A drone's main capacitor has to hang under the frame plate, beside the battery bay. Please design its holder; we need 300 a year.

The capacitor is a can 16 mm in diameter and 31.5 mm long, 10 g, with its two leads at the top. Take its vertical axis as datum, with z = 0 at the plate's underside. The can's top sits at z -12, which leaves room to bend the leads. They rise through a 10.6 mm hole in the 4 mm plate, centred 4.3 mm toward the bay. The plate's edges there are sharp enough to cut insulation.

The plate also has two 2.6 mm holes, 2.5 mm beyond the axis as seen from the bay, and 12.5 mm to either side. The bay's wall stands 10 mm from the axis. In a crash the can sees 520 m/s² in any direction, about 5 N.

The can is light, so I hold it by its top only and leave the rest in the air. A printed PA12 cup of 16.3 mm bore takes the upper 6.5 mm, and the can is glued in. Its centre hangs 9 mm below the cup's mouth, so a 5 N knock gives about 0.05 N m there, little for a cup wall of 1.3 mm. The outside is 18.9 mm across and clears the bay's wall by 0.5 mm.

At z -12 the bore steps in to 12 mm. The can stops against this shoulder, and the room above it lets the leads bend across to their hole. A sleeve on top, 10 mm outside and 8 mm inside, stands in the plate's hole and keeps the leads off its wall and both edges. It runs to z 5, 1 mm above the plate. If it ended 0.3 mm below the plate's top, the sharp upper edge would stay bare and could cut a lead that is pulled sideways.

Two ears 7 mm deep take thread-forming screws from above. Printing makes cup, offset sleeve and ears in one piece without tooling.

The model, in CadQuery:

```python
"""Capacitor holder. A cup under the main plate; z = 0 bears on the plate."""

import cadquery as cq

PLATE = 4
PILOT = 1.7
PLAY = 0.3                       # between a printed or moulded face and what it must clear
CAPACITOR_D = 16
CAPACITOR_DROP = 12
HOLDER_EARS = [(2.5, s * 12.5) for s in (-1, 1)]
LINER_X, LINER_D = -4.3, 10      # the holder lines the hole for its leads


def rounds(spots, diameter, start, end):
    """Bosses or holes along z, from start to end."""
    return (
        cq.Workplane("XY", origin=(0, 0, start))
        .pushPoints(spots)
        .circle(diameter / 2)
        .extrude(end - start)
    )


def turned(profile):
    """A round piece from its half section (radius, z)."""
    return cq.Workplane("XZ").polyline(profile).close().revolve(360, (0, 0, 0), (0, 1, 0))


r, mouth, ears = (CAPACITOR_D + PLAY) / 2, -CAPACITOR_DROP - 6.5, HOLDER_EARS
ear_x, ear_y = ears[1]

holder = (
    cq.Workplane("XY")
    .center(ear_x, 0)
    .slot2D(2 * ear_y + 5.5, 5.5, 90)
    .extrude(-7)
    .union(cq.Workplane("XY").circle(r + 1.3).extrude(mouth))
    .cut(turned([(0, -1), (6, -1), (6, -CAPACITOR_DROP), (r, -CAPACITOR_DROP), (r, mouth + 0.4), (r + 0.4, mouth), (0, mouth)]))
    .union(rounds([(LINER_X, 0)], LINER_D, -1, PLATE + 1))  # covers the plate's sharp upper edge too
    .cut(rounds([(LINER_X, 0)], LINER_D - 2, -8, PLATE + 2))
    .cut(rounds(ears, PILOT, -7, 0))
)

result = holder
```
